A robot arm's gripper hangs from a micro servo, shaft down, between two wrist brackets. This part carries the servo and ties the brackets together. Positions count forward from the wrist pivot, and sideways from midway between the brackets.

- Brackets: 5 mm thick, inner faces 26.2 mm apart. Each has two slots, 9.65 mm long and 4.15 mm high, centred 15 and 45 mm forward and 4.2 mm below the pivot. Their height is for sheet of exactly 4 mm: they are cut to the sheet as measured, plus 0.15 mm. At the pivot an M4 bolt clamps both brackets on the ends of a sleeve, 26.2 mm long, which also keeps them on this part.
- Servo: shaft 31 mm forward, on the middle line. Its case, 22.2 x 11.8 mm, is centred 5.3 mm behind the shaft; two M2 screws lie 27.8 mm apart along it.
- The forearm's end swings behind, 9 mm in radius round the pivot. It is two plates with a gap from 7.5 mm right to 2.5 mm left of the middle.
- Wrist and gripper with their load weigh about 125 g and get knocked.
- 300 a year.

The slots call for a flat plate of 4 mm, laser-cut from acrylic, with two tabs on each side. The tabs are 9.5 mm long, for 0.15 mm of play, and end flush with the brackets' outer faces. Their corners are rounded by 0.6 mm to find the slots. The 26.2 mm wide body forms shoulders that set the brackets apart, as the sleeve does at the pivot, so no further spacers are needed.

The servo drops into a 22.6 x 12.2 mm window. Its screws sit in slots open to that window, 2.2 mm wide.

The rear screw lies 11.8 mm from the pivot, but the plate's edge must stay outside the forearm's 9 mm swing and runs at 10.25 mm. That would leave under half a millimetre behind the screw. A small round lobe restores a 2 mm web. It reaches to 8.7 mm, where it is narrow enough to pass between the forearm's plates.

The part in build123d (millimetres):

```python
"""Wrist plate."""

from build123d import *

THICK = 5
MEDIUM = 4
M2_HOLE = 2.2
PLAY = 0.3
WINDOW_PLAY = 0.4
TAB_LEAD_IN = 0.6
HORN_FACE = 17
MICRO_L = 22.2
MICRO_W = 11.8
MICRO_OFFSET = 5.3
MICRO_HOLES = 27.8
SIDE_GAP = 60
ARM_GAP = 10
FORK_ROOM = 0.6
SIDE_OUT = SIDE_GAP / 2 + THICK
LOWER_LEFT_Y = SIDE_OUT - HORN_FACE - THICK
LOWER_RIGHT_Y = LOWER_LEFT_Y - ARM_GAP - THICK
FORE_RIGHT_Y = LOWER_RIGHT_Y - THICK - PLAY
BRACKET_RIGHT_Y = FORE_RIGHT_Y - THICK - FORK_ROOM
UPPER_ROD_Y = LOWER_LEFT_Y
TRIANGLE_Y = BRACKET_LEFT_Y = UPPER_ROD_Y + THICK + PLAY
WRIST_GAP = BRACKET_LEFT_Y - BRACKET_RIGHT_Y - THICK
WRIST_TABS = (15, 45)
WRIST_TAB = 9.5
WRIST_AXIS = 31


def micro_window():
    """Window for a micro servo, with open slots for its screws, about the middle of its case."""
    with BuildSketch(mode=Mode.PRIVATE) as window:
        Rectangle(MICRO_L + WINDOW_PLAY, MICRO_W + WINDOW_PLAY)
        SlotCenterToCenter(MICRO_HOLES, M2_HOLE)
    return window.sketch


# Its shoulders set the brackets apart
first, last = WRIST_TABS
middle, web = WRIST_AXIS - MICRO_OFFSET, 2
with BuildPart() as plate:
    with BuildSketch():
        with Locations(((first + last) / 2, 0)):
            Rectangle(last - first + WRIST_TAB, WRIST_GAP)
        with Locations((first, 0), (last, 0)):
            RectangleRounded(WRIST_TAB, WRIST_GAP + 2 * THICK, TAB_LEAD_IN)
        # A lobe round the servo's rear screw, which passes between the forearm's plates
        with Locations((middle - MICRO_HOLES / 2, 0)):
            Circle(M2_HOLE / 2 + web)
        with Locations((middle, 0)):
            add(micro_window(), mode=Mode.SUBTRACT)
    extrude(amount=MEDIUM)

result = plate.part
```
